Block that joins the parts of an electron beam head round a sliding bar of crucibles. Millimetres from the working pocket's axis, at the bar's mid-height: x along the bar, y rearward, z up.

- Bar: 28 wide, 20 high.
- Two rollers, 18 wide, middle y 3.4: the bar runs on their 10 mm treads, and a 13 mm flange at the rear end of each guides it in a groove under the bar; 4 mm axles at x ±12, z −15.
- Cooled cover above z 10.5, the only heat sink: M4 threads at x ±23, y 26.5.
- Magnetic poles at x ±35: M4 screws at (y, z) (21, −2), (2, −26); 3 mm dowels at (26.5, −8), (−0.5, −16.5).
- Magnet, 24 x 16 x 69.7, between them: rear y 32, underside z −42.
- Support under z −42, carrying 30 N: M5 screws at x ±24, y −2.
- Sheet anode at y −11, down to z −31, facing a white-hot filament: M3 screws at x ±4, z −27.
- Rear plate at y 32: M3 screws at x ±15, z 0.
- Ultra-high vacuum, so all these screws are vented; 40 yearly.

Besides holding everything in line, the block must pass the filament's heat up to the cover. It is therefore milled from oxygen-free copper. For each 10 W, its rear wall, 16 x 70 mm and 36 high, drops 10 x 0.036 / (390 x 0.00112) = 0.8 °C; stainless steel would drop about 20. Copper also leaves the field between the poles undisturbed.

The floor lies 1.5 mm below the bar and the wall 2 mm beside it, so the bar touches only the rollers. These run in wells 18.2 mm wide, with 0.2 mm of end play.

A rebate of 24.3 x 16.3 mm takes the magnet. The screws that pull the block against the cover have their heads sunk above it, clear of the magnet. The anode stands on a 1 mm ledge and cannot turn.

The poles' dowel holes break into a well or a screw's hole, so they trap no air.

The part in build123d (millimetres):

```python
"""Head body."""

from typing import NamedTuple
from build123d import *

PITCH = {3: 0.5, 4: 0.7, 5: 0.8, 6: 1, 12: 1}
CLEAR = {3: 3.4, 4: 4.5, 5: 5.5, 6: 6.6}
SUNK = 2.24  # a countersunk head, in thread diameters
SIDES = (-1, 1)
HEARTH_H = 20
TRACK_Y = 11
TRACK_W = 3
LEAD_IN = 0.5
HEAD_LO = -42
COVER_L = 70
COVER_LO = 10.5
LID_SCREWS, LID_SEAT = [(s * 23, 26.5) for s in SIDES], -17  # they draw the body against the cooled cover
POLE_REAR = 32
POLE_SCREWS, BODY_SCREWS = [(21, -2), (2, -26)], [(s * 24, -2) for s in SIDES]
DOWEL_D = 3
POLE_DOWELS = [(26.5, -8), (-0.5, -16.5)]
BODY_FRONT, BODY_STEP, BODY_WALL = -11, -11.5, 16
LEDGE = 1  # the anode stands on it
MAGNET_W, MAGNET_H, MAGNET_PLAY = 24, 16, 0.3  # magnetised between the poles, then weakened until the spot is centred
REBATE_Y, REBATE_Z = POLE_REAR - MAGNET_W - MAGNET_PLAY, HEAD_LO + MAGNET_H + MAGNET_PLAY
ROLLER_X = 12
ROLLER_D = 10
ROLLER_W = 18
AXLE_D = 4
ROLLER_PLAY = 0.2
WELL_L, WELL_W, WELL_R, WELL_Z = 20, ROLLER_W + ROLLER_PLAY, 3.2, -22.5
ROLLER_Y, ROLLER_Z = TRACK_Y + (TRACK_W - WELL_W) / 2, -(HEARTH_H + ROLLER_D) / 2
BACK_SCREWS = [(s * 15, 0) for s in SIDES]
ANODE_LO = -31
ANODE_SCREWS = [(s * 4, -27) for s in SIDES]
UP = (0, 0, 1)
PY = (0, 1, 0)
MY = (0, -1, 0)
BASE = (Align.CENTER, Align.CENTER, Align.MIN)


class Holes(NamedTuple):
    """Like holes: their mouths and the way in. A tapped hole's depth is that of its thread."""
    name: str
    places: list
    way: tuple
    d: float
    depth: float
    kind: str = "through"  # through or blind; flat, tapped, reamed, bored, chamfered or countersunk

    @property
    def core(self):
        return self.d - PITCH[self.d] if "tapped" in self.kind else self.d

    @property
    def core_depth(self):
        return self.depth + {"blind tapped": 2, "blind flat tapped": 1.5}.get(self.kind, 0) * PITCH.get(self.d, 0)

    @property
    def sink(self):
        if "chamfered" in self.kind:
            return self.d + 2 * LEAD_IN
        return SUNK * next(m for m in CLEAR if CLEAR[m] == self.d) if "countersunk" in self.kind else 0


def level(places, z):
    return [(u, v, z) for u, v in places]


def drill(table):
    for h in table:
        with Locations(*[Plane(origin=p, z_dir=h.way) for p in h.places]):
            Cylinder(h.d / 2, h.depth, align=BASE, mode=Mode.SUBTRACT)
            if h.core_depth > h.depth:
                Cylinder(h.core / 2, h.core_depth, align=BASE, mode=Mode.SUBTRACT)
            if h.kind == "blind":  # the drill's point
                with Locations((0, 0, h.depth)):
                    Cone(h.d / 2, 0, 0.3 * h.d, align=BASE, mode=Mode.SUBTRACT)
            if h.sink:
                Cone(h.sink / 2, h.d / 2, (h.sink - h.d) / 2, align=BASE, mode=Mode.SUBTRACT)


def outline(*corners):
    """A polygon in the open sketch; a corner's third number is its radius."""
    Polygon(*[c[:2] for c in corners], align=None)
    for u, v, r in [c for c in corners if len(c) == 3]:
        fillet(vertices().sort_by_distance((u, v, 0))[0], r)


BODY_HOLES = [
    *[Holes("pole screws", [(s * COVER_L / 2, y, z) for y, z in POLE_SCREWS], (-s, 0, 0), 4, 11, "blind tapped") for s in SIDES],
    *[Holes("pole dowel, open to a screw's hole or a well", [(s * COVER_L / 2, y, z)], (-s, 0, 0), DOWEL_D, COVER_L / 2 - x, "through reamed")
      for s in SIDES for (y, z), x in zip(POLE_DOWELS, (LID_SCREWS[1][0] + 1, ROLLER_X + WELL_L / 2))],
    Holes("lid screws", level(LID_SCREWS, REBATE_Z), UP, CLEAR[4], COVER_LO - REBATE_Z),
    Holes("lid screws' heads", level(LID_SCREWS, REBATE_Z), UP, 7.5, LID_SEAT - REBATE_Z, "blind flat"),
    Holes("axles", [(s * ROLLER_X, BODY_FRONT, ROLLER_Z) for s in SIDES], PY, AXLE_D, POLE_REAR - BODY_FRONT, "through reamed"),
    Holes("anode screws", [(x, BODY_FRONT, z) for x, z in ANODE_SCREWS], PY, 3, 6.5, "blind tapped"),
    Holes("back plate screws", [(x, POLE_REAR, z) for x, z in BACK_SCREWS], MY, 3, 6, "blind tapped"),
    Holes("beam screws", level(BODY_SCREWS, HEAD_LO), UP, 5, 9.5, "blind tapped")]

with BuildPart() as part:
    with BuildSketch(Plane.YZ):
        outline((BODY_FRONT - LEDGE, HEAD_LO), (REBATE_Y, HEAD_LO), (REBATE_Y, REBATE_Z), (POLE_REAR, REBATE_Z), (POLE_REAR, COVER_LO),
                (BODY_WALL, COVER_LO), (BODY_WALL, BODY_STEP), (BODY_FRONT, BODY_STEP), (BODY_FRONT, ANODE_LO), (BODY_FRONT - LEDGE, ANODE_LO))
    extrude(amount=COVER_L / 2, both=True)
    with BuildSketch(Plane.XY.offset(BODY_STEP)):
        with Locations(*[(s * ROLLER_X, ROLLER_Y) for s in SIDES]):
            RectangleRounded(WELL_L, WELL_W, WELL_R)
    extrude(amount=WELL_Z - BODY_STEP, mode=Mode.SUBTRACT)
    drill(BODY_HOLES)

result = part.part
```
